This is the rear half of a litter box's drum, washed with water. Datum: its axis and the seam; angles run clockwise from the top, seen from the front. The front half ends in a skirt 1.6 mm thick over a 12.3 mm deep rebate, and inside straps, each with a key 3 mm square and 1 mm high behind the seam, take a 3.5 mm countersunk screw 7 mm behind the seam at 105, 155, 180, 205 and 255 degrees. A hub with an 80 mm flange, a 24 mm pilot, a 4 mm peg 20 mm above the axis and six 3.5 mm screws on a 27 mm radius sits 188 mm behind the seam and brings up to 21 N m. A 3 mm lid covers -60.5 to 43.5 degrees; its teeth, at the seam and 178 mm behind it, must snap in at the left and drop in at the right. Its latch bolt hooks under the opening's right edge with a prong 14 mm wide, 24 mm behind the seam. Under the lid two 2.9 mm screws along the axis join the halves, at 230 mm radius and at -57.7 and 40.7 degrees. A liner inside has a gate scar on its rear wall, 80 mm below the axis. A fan blows in at x = 71, z = -62. The drum turns in a space of 244 mm radius and 205 mm depth. Make 60,000 a year.

Polypropylene stands washing and urine, and its toughness suits the clasps that must bend for the lid's left teeth. The half is moulded with 3 mm walls and drawn along the axis, narrowing from 240 mm radius at the seam to a flat rear wall 202 mm behind it.

A tongue, about 1.3 mm thick at its root and 12 mm long, slides under the front half's skirt with a lead-in. A ledge 2 mm thick carries the lid and runs out into the clasps at the left and an eye at the right.

The hub lies in a dish 14 mm deep. At 21 N m its six screws carry 21 / (6 × 0.027) = 130 N each, which the full wall takes.

The strap screws' holes point outward, across the draw, so they are drilled and countersunk in a jig. Five slots admit the fan's air. Two holes, about 5.3 mm across where they pass the wall, drain wash water when the drum is tipped back; they lie some 30 mm above the level drum's lowest line.

The part in build123d (millimetres):

```python
"""Drum rear. y runs to the rear along the drum's axis, and the seam lies at y = 10."""

from functools import cache
from math import asin, atan2, cos, degrees, hypot, radians, sin, sqrt, tan
from build123d import *

DRAFT = 0.6
SHUT_OFF = 3  # the lean of edges along which a mould's halves shut on each other
PLAY = 0.3
SCAR_D = 9
SCAR_DEPTH = 0.6
SMALL_CLEAR = 3.2
LARGE_CLEAR = 3.9
DRUM_R, DRUM_WALL, SEAM_Y = 240, 3, 10
FRONT_ARCS = [(1105, 6.5), (200, 24), (95, 84)]
REAR_ARCS = [(1225, 6), (180, 20), (62, 78), (220, 88)]
LAP, SKIRT, LAP_PLAY, LAP_LEAD = 12, 1.6, 0.25, 4  # the rear half's tongue lies inside the front half's skirt
FLANK_ANGLES, FLOOR_ANGLES = (105, 255), (155, 180, 205)  # screwed straps across the seam
SEAM_SCREW_IN = 7
SEAM_SCREW_HEAD = 7
SEAM_SCREW_SUNK = 0.15
STRAP_W = 13
STRAP_KEY = 3
LUG_IN, LUG_R, LUG_W, LUG_H, LUG_THREAD, LUG_SEAT = 11.2, 230, 6.4, 8.6, 13, 3.5  # screw lugs under the lid
LUG_PLATE_T, LUG_PLATE_LS = 2.3, {-1: 30, 1: 15}  # left and right
DRAIN_D, DRAINS = 6, [(-20, -204), (20, -204)]
DISH_Y, DISH_R, DISH_MOUTH_R = 198, 43, 60  # the rear wall's seat for the hub
AIR_SLOTS = 5
AIR_PITCH = 5
AIR_SLOT_W = 3
AIR_SLOT_L = 22
LID_ANGLE = -8.5
LID_HALF = 52
LID_INNER_R = 142
LID_CORNER = 50
LID_PULL = 35
LEDGE_W, LEDGE_ROOT, LEDGE_TOP, LEDGE_UNDER = 6, 3, 3.3, 5.3
LEDGE_SEAM_W, LEDGE_LEAN_L = 8, 60  # from the seam the ledge's edge leans by SHUT_OFF
TOOTH_YS = {-1: -190, 0: SEAM_Y, 1: 188}  # the lid's front, middle and rear teeth, on both its edges
TOOTH_INS = {-1: (39, 27), 1: (7.5, 7.5)}  # from the left and the right edge to the middle tooth and to the others
TOOTH_ANGLES = {-1: LID_ANGLE + LID_PULL - 90, 1: LID_ANGLE + LID_PULL}  # the ways that they point out of the drum
TOOTH_W = 8
TOOTH_H = 4.5
TOOTH_RAMP = 6
TOOTH_PLAY = 1
EYE_BAR = 4  # round the right teeth
CLASP_L = 23
CLASP_TOE = 5
CLASP_PLAY = 0.4
SEAM_CLASP_W, CORNER_CLASP_W = 12, 6
POCKET_UNDER = 223.9
BOLT_TIP = 64.5
LINER_GATE_ZS = {-1: -136.6, 1: -80}  # front and rear
HUB_SCREW_R = 27
HUB_SCREW_ANGLES = range(30, 360, 60)
HUB_PILOT_D = 24
HUB_PEG = (0, 20)
HUB_ROOT = 1  # the fillets on both sides of the hub's flange, and the chamfer of the drum's hole
ION_X = 71
ION_Z = -62


def sind(angle):
    return sin(radians(angle))


def cosd(angle):
    return cos(radians(angle))


def tand(angle):
    return tan(radians(angle))


def at_angle(r, angle):
    """x and z of a point at r from the drum's axis."""
    return r * sind(angle), r * cosd(angle)


def across(y):
    """A sketch plane square to the drum's axis: it has x and z, and looks to the front."""
    return Plane.XZ.offset(-y)


def cones(plane, spots, d, length, draft=DRAFT):
    """Bosses or core pins: d across at the plane, widening by the draft over their length (negative: behind the plane)."""
    way = plane.z_dir * (1 if length > 0 else -1)
    stands = [Plane(plane.from_local_coords((*spot, 0)), x_dir=plane.x_dir, z_dir=way) for spot in spots]
    if not draft:
        return [Solid.make_cylinder(d / 2, abs(length), stand) for stand in stands]
    return [Solid.make_cone(d / 2, d / 2 + abs(length) * tand(draft), abs(length), stand) for stand in stands]


def slab(x0, x1, y0, y1, z0, z1):
    return Solid.make_box(abs(x1 - x0), abs(y1 - y0), abs(z1 - z0), Plane((min(x0, x1), min(y0, y1), min(z0, z1))))


def nearest(sketch, *spots):
    """The corner of a sketch at each spot."""
    return [sketch.vertices().sort_by_distance((*spot, 0))[0] for spot in spots]


def turned(outline, axis=Axis.Y, rounds=()):
    """A body of revolution from corners (radius, place along the axis); rounds: pairs of a corner and the radius of its fillet."""
    with BuildPart() as body:
        with BuildSketch(Plane.XY if axis == Axis.Y else Plane.XZ) as section:
            Polygon(*outline, align=None)
            for corner, radius in rounds:
                fillet(nearest(section, corner), radius)
        revolve(axis=axis)
    return body.part


def meridian(way, inset=0):
    """Start, middle and end (r, y) of each arc of the drum's front (-1) or rear (1) half, inset under its skin."""
    r, y, slope, arcs = DRUM_R - inset, SEAM_Y, DRAFT, []
    for radius, end in FRONT_ARCS if way < 0 else REAR_ARCS:
        radius -= inset
        arcs.append([(r - radius * (cosd(slope) - cosd(a)), y + way * radius * (sind(a) - sind(slope))) for a in (slope, (slope + end) / 2, end)])
        (r, y), slope = arcs[-1][-1], end
    return arcs


def end_y(way, inset=0):
    """Where the drum's flat front or rear wall lies."""
    return meridian(way, inset)[-1][-1][1]


def radius_at(y, inset):
    """The drum's radius at a place along its axis, inset under its skin."""
    r, reach, slope = DRUM_R - inset, abs(y - SEAM_Y), DRAFT
    for radius, end in FRONT_ARCS if y < SEAM_Y else REAR_ARCS:
        radius -= inset
        rise = sind(slope) + reach / radius
        if rise <= sind(end):
            return r - radius * (cosd(slope) - sqrt(1 - rise**2))
        r, reach, slope = r - radius * (cosd(slope) - cosd(end)), reach - radius * (sind(end) - sind(slope)), end
    return 0


@cache
def barrel(inset, ways=(-1, 1), pointed=False):
    """The drum's solid shape, inset under its skin: both halves or one. Pointed: the rear end runs on as a cone."""
    with BuildPart() as body:
        with BuildSketch():
            with BuildLine():
                tips = []
                for way in ways:
                    for arc in meridian(way, inset):
                        ThreePointArc(*arc)
                    r, y = arc[-1]
                    tips.append((0, y + (r / tand(REAR_ARCS[-1][1]) if pointed and way > 0 else 0)))
                    Line((r, y), tips[-1])
                if len(ways) == 1:
                    Polyline(tips[0], (0, SEAM_Y), (DRUM_R - inset, SEAM_Y))
                else:
                    Line(*tips)
            make_face()
        revolve(axis=Axis.Y)
    return body.part.rotate(Axis.Y, 90)


def lid_sector(hub_r, corner, inset, draft, length, angle, ways):
    """A sector outside a hub, with round corners and its sides inset from the lid's. From the seam it widens by a draft over a length."""
    reach, grow, centre_r = 800, length * tand(draft), hub_r + corner
    centre_angle = LID_HALF - degrees(asin((corner + inset) / centre_r))
    hub_r, corner = hub_r - grow, corner + grow
    cx, cz = at_angle(centre_r, centre_angle)
    on_hub = at_angle(hub_r, centre_angle)
    middle, on_side = [(cx + dx, cz + dz) for dx, dz in (at_angle(corner, a) for a in ((centre_angle + LID_HALF + 270) / 2, LID_HALF + 90))]
    far = on_side[0] + reach * sind(LID_HALF), on_side[1] + reach * cosd(LID_HALF)
    with BuildSketch() as sector:
        with BuildLine():
            ThreePointArc((-on_hub[0], on_hub[1]), (0, hub_r), on_hub)
            for s in (-1, 1):
                ThreePointArc(*[(s * x, z) for x, z in (on_hub, middle, on_side)])
            Polyline((-on_side[0], on_side[1]), (-far[0], far[1]), far, on_side)
        make_face()
    face = sector.face() if sector.face().normal_at().Z > 0 else -sector.face()
    prism = Solid.extrude_taper(face, (0, 0, length), draft)
    halves = [Rot(0, angle, 0) * (Plane((0, SEAM_Y + way * length, 0), x_dir=(way, 0, 0), z_dir=(0, -way, 0)).location * prism) for way in ways]
    return halves[0].fuse(*halves[1:]) if len(halves) > 1 else halves[0]


@cache
def opening(grow, angle=LID_ANGLE, ways=(-1, 1)):
    """The lid's sector, grown on all sides and turned to an angle. It widens from the seam to both ends by the draft."""
    return lid_sector(LID_INNER_R + 2.5 - grow, LID_CORNER + grow, -grow, DRAFT, 300, angle, ways)


@cache
def throat(way):
    """The opening inside the ledge near the seam. The lugs lie in its corners, and it widens from them by the shut-off's lean"""
    return lid_sector(hypot(LUG_R, LUG_IN) - LUG_W / 2, LUG_W / 2, LEDGE_SEAM_W, SHUT_OFF, 200, LID_ANGLE, (way,))


def stretch(way, start, end):
    """All that lies between two distances from the seam, to the front (-1) or rear (1)."""
    return slab(-2 * DRUM_R, 2 * DRUM_R, SEAM_Y + way * start, SEAM_Y + way * end, -2 * DRUM_R, 2 * DRUM_R)


SEAM_ANGLES = FLANK_ANGLES + FLOOR_ANGLES
HUB_SCREWS = [at_angle(HUB_SCREW_R, a) for a in HUB_SCREW_ANGLES]
LUGS = [at_angle(hypot(LUG_R, LUG_IN), LID_ANGLE + s * (LID_HALF - degrees(atan2(LUG_IN, LUG_R)))) for s in (-1, 1)]


def lug(way, side):
    """A screw lug at the seam. It hangs from a plate that is joined to the ledge's edge"""
    x, top = -side * (LUG_IN - 2), DRUM_R - LEDGE_TOP - 2 * PLAY
    with BuildPart() as body:
        with BuildSketch(across(SEAM_Y)):
            with Locations((x, LUG_R - LUG_W / 2 + LUG_H)):
                RectangleRounded(LUG_W + 4, 2 * LUG_H, 2.5, align=(Align.CENTER, Align.MAX))
        extrude(amount=-way * (LUG_THREAD if way < 0 else LUG_SEAT), taper=DRAFT)
        with BuildSketch(across(SEAM_Y)):
            with Locations((x + side, top - LUG_PLATE_T / 2)):
                Rectangle(LUG_W + 4, LUG_PLATE_T)
        extrude(amount=-way * LUG_PLATE_LS[side], taper=DRAFT)
    return body.part.rotate(Axis.Y, LID_ANGLE + side * LID_HALF) & throat(way)


def bolt_catch(way):
    """A square catch under the ledge for the latch bolt"""
    with BuildPart() as catch:
        with BuildSketch(across(SEAM_Y)):
            with Locations((BOLT_TIP - 1.5, POCKET_UNDER + 0.35)):
                Rectangle(13, 2.3, align=(Align.CENTER, Align.MIN))
        extrude(amount=-way * 40, taper=-DRAFT)
    return catch.part.rotate(Axis.Y, LID_ANGLE + LID_PULL) & barrel(LEDGE_TOP + 0.5)


def tooth_spot(side, end, inset, aside=0):
    """x and z of the face that a left (-1) or right (1) tooth of the lid hooks with, inset under the skin and aside along the axis.
    Its frame's z is the way that it points out of the drum."""
    lean = LID_ANGLE + side * LID_HALF - TOOTH_ANGLES[side]
    x = radius_at(TOOTH_YS[end], LEDGE_TOP) * sind(lean) - side * TOOTH_INS[side][abs(end)] * cosd(lean)
    return x, sqrt(radius_at(TOOTH_YS[end] + aside, inset) ** 2 - x**2)


TOOTH_ROOM = TOOTH_W / 2 + TOOTH_PLAY


def seam_notch(way, side):
    """Half of a middle tooth's room: in a clasp at the left, between the shell's edge and the lug at the right"""
    x, top = tooth_spot(side, 0, LEDGE_TOP - (1 if side > 0 else 5))
    ends = (x - TOOTH_RAMP - PLAY, x + TOOTH_RAMP + PLAY) if side > 0 else (x - CLASP_L, x + CLASP_PLAY)
    with BuildPart() as notch:
        with BuildSketch(across(SEAM_Y)):
            with Locations((ends[0], top)):
                Rectangle(ends[1] - ends[0], 2 * TOOTH_H, align=(Align.MIN, Align.MAX))
        extrude(amount=-way * TOOTH_ROOM, taper=SHUT_OFF)
    return notch.part.rotate(Axis.Y, TOOTH_ANGLES[side])


def seam_clasp(way):
    """A springy hook that runs on from the left lug's plate"""
    x, top = tooth_spot(-1, 0, LEDGE_TOP)[0], DRUM_R - LEDGE_TOP - 2 * PLAY
    with BuildPart() as clasp:
        with BuildSketch(across(SEAM_Y)):
            Circle(top)
            Circle(top - LUG_PLATE_T, mode=Mode.SUBTRACT)
            with Locations((x + CLASP_TOE, top)):
                Rectangle(CLASP_L + 2 * CLASP_TOE, LID_INNER_R, align=(Align.MAX, Align.MAX), mode=Mode.INTERSECT)
        extrude(amount=-way * (TOOTH_ROOM + SEAM_CLASP_W), taper=DRAFT)
    return clasp.part.rotate(Axis.Y, TOOTH_ANGLES[-1]) - seam_notch(way, -1)


def corner_clasp(way):
    """The outline of a springy hook that runs on from the left ledge; its toe points away from the seam"""
    (x, top), (_, bottom) = tooth_spot(-1, way, LEDGE_TOP, -way * TOOTH_ROOM), tooth_spot(-1, way, LEDGE_UNDER, way * (TOOTH_W / 2 - TOOTH_PLAY))
    root, tip, reach = x - CLASP_L - LEDGE_ROOT, x + CLASP_TOE, 4 * TOOTH_ROOM
    with BuildPart() as clasp:
        with BuildSketch(across(TOOTH_YS[way] - way * reach)) as outline:
            Polygon((root, top), (x, top), (x, bottom), (tip, bottom), (tip, top + CORNER_CLASP_W), (root, top + CORNER_CLASP_W), align=None)
            fillet(outline.vertices().group_by(Axis.X)[-1], CLASP_TOE / 2)
            fillet(nearest(outline, (x, top)), TOOTH_PLAY / 2)
        extrude(amount=-2 * way * reach, taper=DRAFT)
    return clasp.part.rotate(Axis.Y, TOOTH_ANGLES[-1])


def corner_eye(way, bar=0):
    """The eye for a tooth at a right corner of the lid; with a bar, the outline of the ledge's tab that it lies in"""
    (x, top), (_, bottom) = tooth_spot(1, way, LEDGE_TOP, -way * TOOTH_ROOM), tooth_spot(1, way, LEDGE_UNDER, way * TOOTH_ROOM)
    reach = 2 * (TOOTH_ROOM + bar)
    with BuildPart() as eye:
        with BuildSketch(across(TOOTH_YS[way] - way * reach)):
            with Locations((x + TOOTH_RAMP / 2, (top + bottom) / 2)):
                RectangleRounded(TOOTH_RAMP + PLAY + 2 * bar, top - bottom + 2 * bar, PLAY + bar / 2)
        extrude(amount=-2 * way * reach, taper=DRAFT if bar else -DRAFT)
    return eye.part.rotate(Axis.Y, TOOTH_ANGLES[1])


def half_shell(way):
    """One half of the drum, with the lid's opening, the ledge that the lid lies on, and the clasps and eyes for its teeth."""
    ways = (way,)
    tabs = [corner_clasp(way), corner_eye(way, EYE_BAR)]
    with BuildPart() as ledge:
        add(barrel(LEDGE_TOP, ways))
        add(barrel(LEDGE_UNDER, ways), mode=Mode.SUBTRACT)
        add(opening(LEDGE_ROOT, ways=ways), mode=Mode.INTERSECT)
        add(bolt_catch(way))
        add(throat(way), mode=Mode.SUBTRACT)
        add((opening(-LEDGE_W, ways=ways) & stretch(way, LEDGE_LEAN_L, DRUM_R)) - tabs, mode=Mode.SUBTRACT)
        add([seam_notch(way, 1), corner_eye(way)], mode=Mode.SUBTRACT)
    with BuildPart() as room:
        add(barrel(DRUM_WALL, ways))
        add(opening(LEDGE_ROOT, ways=ways) - barrel(LEDGE_TOP + 1, ways), mode=Mode.SUBTRACT)
    with BuildPart() as shell:
        add(barrel(0, ways))
        add([room.part, opening(0, ways=ways)], mode=Mode.SUBTRACT)
        add(ledge.part)
        add([lug(way, side) for side in (-1, 1)])
        add(seam_clasp(way))
    return shell.part


def lap_ring(outer, inner, length, flare, lead=0):
    """A ring in front of the seam, between two depths under the skin, with a lead-in; it stops short of the ledge and of the screws' pads."""
    slope, tip = length * tand(DRAFT), SEAM_Y - length
    nose = [(DRUM_R - outer - slope, tip + LAP_LEAD), (DRUM_R - outer - slope - lead, tip)] if lead else [(DRUM_R - outer - slope, tip)]
    with BuildPart() as ring:
        add(turned([(DRUM_R - outer, SEAM_Y), *nose, (DRUM_R - inner + slope, tip), (DRUM_R - inner, SEAM_Y)]))
        add(opening(LEDGE_ROOT + flare, ways=(-1,)), mode=Mode.SUBTRACT)
        with BuildSketch(across(SEAM_Y)):
            with Locations(*[Location(at_angle(DRUM_R, a), -a) for a in SEAM_ANGLES]):
                Rectangle(STRAP_W + 3 + 2 * flare, 20)
        extrude(amount=length, taper=-3, mode=Mode.SUBTRACT)
    return ring.part


def seam_seat(angle, way, depth=SEAM_SCREW_SUNK):
    """A place on the axis of a seam screw in the front (-1) or rear (1) half, under the skin; its z points outward."""
    y = SEAM_Y + way * SEAM_SCREW_IN
    return Rot(0, angle, 0) * Pos(0, y, radius_at(y, depth))


def seam_holes(way):
    """Countersunk holes in the half's full wall"""
    head, r = SEAM_SCREW_HEAD / 2, LARGE_CLEAR / 2
    hole = turned([(0, 1), (head + 1, 1), (r, r - head), (r, -DRUM_WALL - 1), (0, -DRUM_WALL - 1)], Axis.Z)
    return [seam_seat(angle, way) * hole for angle in SEAM_ANGLES]


def strap_key(play):
    """Keeps a strap square while only its rear screw is in"""
    inner, half = DRUM_R - DRUM_WALL, STRAP_KEY / 2 + play
    return slab(-half, half, SEAM_Y, SEAM_Y + STRAP_KEY + play, inner - 1, inner + 1 + play)


def scar_room(way):
    """A shallow pocket inside the front (-1) or rear (1) wall, which takes the gate scar of the liner"""
    return cones(across(end_y(way, DRUM_WALL) + way * SCAR_DEPTH), [(0, LINER_GATE_ZS[way])], SCAR_D, 2 * way * SCAR_DEPTH, 30)[0]


def air_slots(y, length):
    """The grille through which the fan blows in"""
    with BuildPart() as slots:
        with BuildSketch(across(y)):
            with Locations((ION_X, ION_Z)), GridLocations(AIR_PITCH, 0, AIR_SLOTS, 1):
                SlotOverall(AIR_SLOT_L, AIR_SLOT_W, rotation=90)
        extrude(amount=length)
    return slots.solids()


def hub_dish(inset, gap=0):
    """The hollow in the rear wall that the hub lies in."""
    mouth = end_y(1) + 5
    flare = (DISH_MOUTH_R - DISH_R) / (end_y(1) - DISH_Y)
    floor_r = DISH_R + inset / 3 + gap
    return turned([(0, DISH_Y - inset), (floor_r, DISH_Y - inset), (floor_r + flare * (mouth - DISH_Y + inset), mouth), (0, mouth)])


@cache
def make_drum_rear(drilled=True):
    with BuildPart() as shell:
        add(half_shell(1))
        add(lap_ring(SKIRT + LAP_PLAY, DRUM_WALL + 0.15, LAP, 0.5 + PLAY, 0.4))
        add([strap_key(0.1).rotate(Axis.Y, a) for a in SEAM_ANGLES], mode=Mode.SUBTRACT)
        add(hub_dish(DRUM_WALL) & barrel(DRUM_WALL / 2))
        add(hub_dish(0), mode=Mode.SUBTRACT)
        for spots, d in (([(0, 0)], HUB_PILOT_D + 0.2), (HUB_SCREWS, LARGE_CLEAR), ([HUB_PEG], 4.2)):
            add(cones(across(DISH_Y), spots, d, DRUM_WALL, 0), mode=Mode.SUBTRACT)
        add(cones(across(DISH_Y - HUB_ROOT), [(0, 0)], HUB_PILOT_D + 0.2, -HUB_ROOT, 45), mode=Mode.SUBTRACT)
        add(cones(across(end_y(1)), DRAINS, DRAIN_D, 50, -1), mode=Mode.SUBTRACT)
        add([*air_slots(end_y(1), DRUM_WALL), scar_room(1)], mode=Mode.SUBTRACT)
        add(cones(across(SEAM_Y), LUGS, SMALL_CLEAR, -LUG_SEAT, 0), mode=Mode.SUBTRACT)
        if drilled:
            add(seam_holes(1), mode=Mode.SUBTRACT)
    return shell.part


result = make_drum_rear()
```
